- Job: join an exoskeleton's shank to its knee drive, so that the shank can tilt 5 degrees sideways and still be driven.
- The pin lies fore and aft across the knee axis; distances are from that axis.
- A steel tongue, 13.8 mm wide with an 8 mm hole, sits in the middle.
- Fork ears stand on both sides, with outer faces at 15 mm. Each holds a flanged plain bush of 8.04 mm bore, whose body runs from 8 to 14.5 mm. The bush sits in a 10 mm hole, chamfered to 10.6 mm at the ear's outer face, with its flange toward the tongue.
- Load: up to 67 N m about the knee axis, when a toe catches.
- Room: a cover lies 9.5 mm from the pin's centreline, and bolt heads begin 30 mm from the knee axis.
- It must come out with simple tools when the leg is taken off, and must not work loose while walking.
- Need: four a year.

The knee's torque reaches the pin as two opposite forces at the bushes, 22.5 mm apart: 67 / 0.0225 = 2,980 N each. From the tongue's face to the middle of a bush is 4.35 mm. On a 7.97 mm pin that bends to about 260 MPa, with 60 MPa of shear. Heat-treated 42CrMo4 carries this easily, and zinc plating keeps rust out of the bushes.

The pin is turned. A head 11 mm across and 2 mm high bears on one ear, on a ring only 0.2 mm wide round the chamfered hole. That is enough to keep the pin in, since the bushes' flanges take the fork's thrust along the pin. Past the other ear a groove 6 mm in diameter takes a standard E-clip, which snaps off with a screwdriver. The groove begins 30.1 mm under the head, so the fork has at least 0.1 mm of end play and is not pinched.

2.4 mm of pin stays beyond the groove, with a chamfer to find the bushes. The pin is 35.3 mm long and ends 18.3 mm from the knee axis, well inside the bolt heads.

CAD program (build123d, mm):

```python
"""Knee pin."""

from build123d import *

PIN_D, PIN_PLAY, PIN_HEAD, PIN_HEAD_HEIGHT, PIN_TIP = 8, 0.03, 11, 2, 2.5
CLIP_GROOVE = 6
CLIP_T = 0.7
SIDE_PLAY = 0.1
FORK_SPAN = 30


def lathe_section(points):
    """Half a section about Z from (diameter, z) points."""
    with BuildSketch(Plane.XZ) as section:
        with BuildLine():
            Polyline([(d / 2, z) for d, z in points], close=True)
        make_face()
    return section.sketch


def pin_outline(grip):
    """(diameter, z) from the tip to the head; the head bears at z = 0."""
    d, groove = PIN_D - PIN_PLAY, -grip - SIDE_PLAY
    tip = groove - CLIP_T - PIN_TIP
    return [(d - 1, tip), (d, tip + 0.5), (d, groove - CLIP_T - 0.1), (CLIP_GROOVE, groove - CLIP_T - 0.1), (CLIP_GROOVE, groove), (d, groove), (d, 0),
            (PIN_HEAD, 0), (PIN_HEAD, PIN_HEAD_HEIGHT - 0.5), (PIN_HEAD - 1, PIN_HEAD_HEIGHT)]


grip = FORK_SPAN

outline = pin_outline(grip)
with BuildPart() as pin:
    revolve(lathe_section([(0, outline[0][1]), *outline, (0, PIN_HEAD_HEIGHT)]), Axis.Z)

result = pin.part
```
